A gearmotor sticks through the front wall of a sealed electronics box on a firefighting robot. The motor stays in the wet; the electronics must not. This part is the side wall of the pocket between them.

From the motor's axis and the inner face of the box's front wall:
- The motor is 52 mm across and reaches 78 mm in. It may sit up to 3 mm off its axis, through errors in castings and welds.
- Its cable leaves at the end, through a gland in a flat end plate. The gland and its nut reach 6 mm back toward the motor, and the cable needs 10 mm more.
- The box's side wall and lid are 34.5 and 35 mm from the axis. In the first 6 mm behind the front wall, the lid's seal hangs down to 32 mm from it. The box is 162 mm deep inside.
- Front wall and end plate are 2 mm stainless steel 304, and both joints must be watertight. The front wall's hole for the motor is cut to the pocket's bore, and the wall's top edge is 33 mm above the axis.
- 100 a year.

The pocket has to be tight for good, with no seal that a shifting motor could disturb. So I weld it in, and use the same 304 as the walls it joins.

A standard tube, 63.5 x 1.5 mm, needs only sawing to length. Its 60.5 mm bore leaves 4.25 mm round the motor, so 1.25 mm remains when the motor is a full 3 mm off. Outside, the tube stays at least 2.75 mm clear of side wall and lid, but only 0.25 mm below the lid's seal and 1.25 mm below the front wall's top edge. A fillet weld outside the tube has no room there. So the front joint is welded from inside the bore, where wall and tube lie flush: fused all round without filler, with the bead at most 0.5 mm proud. That still leaves 0.75 mm beside a motor that is 3 mm off.

The length is 100 mm. The motor takes 78 and the gland 6, which leaves 16 mm for the cable. Some 60 mm of the box's depth is left behind the end plate for the gland and wiring.

The 1.5 mm wall is close to the 2 mm plates, so the weld heats both sides alike. After welding, the box is passivated as a whole.

The model, in OpenSCAD:

```openscad
// Motor well. Welded tight behind the box's front. The pan motor lies in it, outside the sealed room, with 4 mm all round for the error of castings and welds.

$fn = 192;

WELL_D = 63.5;
WELL_T = 1.5;
WELL_L = 100;

MOTOR_HOLE = WELL_D - 2 * WELL_T;

eps = 0.01;

difference() {
    cylinder(d = WELL_D, h = WELL_L);
    translate([0, 0, -eps])
        cylinder(d = MOTOR_HOLE, h = WELL_L + 2 * eps);
}
```
